Two rails, 210 mm apart, hold up the electronics shelf in a robot's frame. Each spans between two posts whose inner faces are 300 mm apart. The posts are 20 mm T-slot profile: the slot facing the rail has a 6.2 mm mouth and a lip 1.8 mm thick, and there is a 4.2 mm hole through the post for a key, on the rail's centreline.

From the left post, the shelf is fixed on top at 67 and 281 mm with M4. One of the rails also has a socket panel on its outer side, M4 at 92 and 172 mm. A full basket overhangs the shelf, which puts up to 40 N on the nearer rail. The shelf ties both rails together, so they are not twisted. Damp air. Twenty a year.

The rail is a 300 mm length of 20 × 20 T-slot profile in 6063, sawn and anodised. Its slots take M4 nuts on the top and on the outer side, so one piece serves both places and needs no cross holes.

The posts offer a slot and a key hole, so the joint is a screw in the rail's end with its head behind the post's lip. The profile's core, 4.2 mm wide, is the right size to tap M5. Both ends are tapped 16 mm deep. An M5 × 12 screw, less the 1.8 mm lip, goes in 10.2 mm, two diameters of thread in aluminium.

Even if the whole 40 N stood at mid-span, the moment would be 40 × 300 / 4 = 3 N m, about 4 MPa in this section.

CAD program (CadQuery, mm):

```python
"""Shelf rail. z runs along it from the left post's inner face, and y is up in the frame."""

import cadquery as cq

MODULE = 20
PROFILE_R = 1.5
CORE_D = 4.2
SLOT_MOUTH = 6.2
SLOT_LIP = 1.8
SLOT_WIDE = 11
SLOT_KNEE = 3.4
SLOT_DEPTH = 6.3
SLOT_FLOOR = 5.2
END_THREAD = 5
END_TAP = 16
FRAME_LENGTH = 340
SHELF_RAIL_LENGTH = FRAME_LENGTH - 2 * MODULE

half = [(SLOT_MOUTH / 2, 0), (SLOT_MOUTH / 2, SLOT_LIP), (SLOT_WIDE / 2, SLOT_LIP), (SLOT_WIDE / 2, SLOT_KNEE), (SLOT_FLOOR / 2, SLOT_DEPTH)]
slot = (
    cq.Workplane("XY", origin=(0, -MODULE / 2, 0))
    .polyline(half + [(-u, v) for u, v in reversed(half)])
    .close()
    .extrude(SHELF_RAIL_LENGTH)
)

rail = (
    cq.Workplane("XY")
    .rect(MODULE, MODULE)
    .extrude(SHELF_RAIL_LENGTH)
    .edges("|Z")
    .fillet(PROFILE_R)
)
for angle in (0, 90, 180, 270):
    rail = rail.cut(slot.rotate((0, 0, 0), (0, 0, 1), angle))

# The core runs through and is tapped at both ends
result = (
    rail.faces(">Z")
    .workplane(origin=(0, 0, 0))
    .hole(CORE_D)
    .faces(">Z")
    .workplane(origin=(0, 0, 0))
    .hole(END_THREAD, END_TAP)
    .faces("<Z")
    .workplane(origin=(0, 0, 0))
    .hole(END_THREAD, END_TAP)
)
```
